Towed at 1.2 m/s for a few minutes at a time, a shopping basket puts 83 N on each of its two wheels, whose soft tyres are 34 mm across, 10 mm wide and moulded onto this hub. The hub turns on a fixed, greased 6 mm steel axle between a head and a housing face 16.6 mm apart, which also take the side thrust; the tyre must not rub on either, nor creep round or off the hub. Indoor use on tiles; 200,000 a year.

Pressure on a 6 × 16 mm bore is 83 / 96 = 0.86 MPa, and the bore slides at 1.2 × 6 / 34 = 0.21 m/s. The product, 0.18 MPa·m/s, is within reach of polypropylene if it is greased and the runs are short, so the hub needs no separate bearing.

The boss is 16 mm long, which leaves 0.6 mm of end float. It stands 3 mm proud of the tyre on both sides, so only the boss touches the head and the housing. The bore is 6.2 mm at its middle and opens slightly toward both ends.

Boss, web and rim are all 1.9 to 2.4 mm thick, so the moulding cools evenly. A ridge 0.8 mm high round the 28 mm rim keys the tyre sideways. Against creep round the rim, the tyre needs a grade that bonds to polypropylene.

CAD program (FreeCAD, mm):

```python
"""Wheel hub. Its boss stands proud of the tyre on both sides, and takes the side thrust."""

import FreeCAD as App
import Part
from FreeCAD import Vector

WHEEL_W = 10
HUB_D = 28
HUB_L = 16
AXLE_D = 6
HUB_BORE = AXLE_D + 0.2

half, end, bore, outer = WHEEL_W / 2, HUB_L / 2, HUB_BORE / 2, HUB_D / 2

# boss, web and rim, with a ridge that keys the tyre
profile = [(bore, 0), (outer + 0.8, 0), (outer + 0.7, 1), (outer, 1.2), (outer - 0.1, half), (outer - 2, half),
           (outer - 2.2, 1.2), (bore + 2.3, 1.2), (bore + 2, end), (bore + 0.08, end)]
points = [Vector(r, 0, z) for r, z in profile]
face = Part.Face(Part.makePolygon(points + points[:1]))
upper = face.revolve(Vector(0, 0, 0), Vector(0, 0, 1), 360)
lower = upper.mirror(Vector(0, 0, 0), Vector(0, 0, 1))
hub = upper.fuse(lower).removeSplitter()

result = hub
Part.show(result)
```
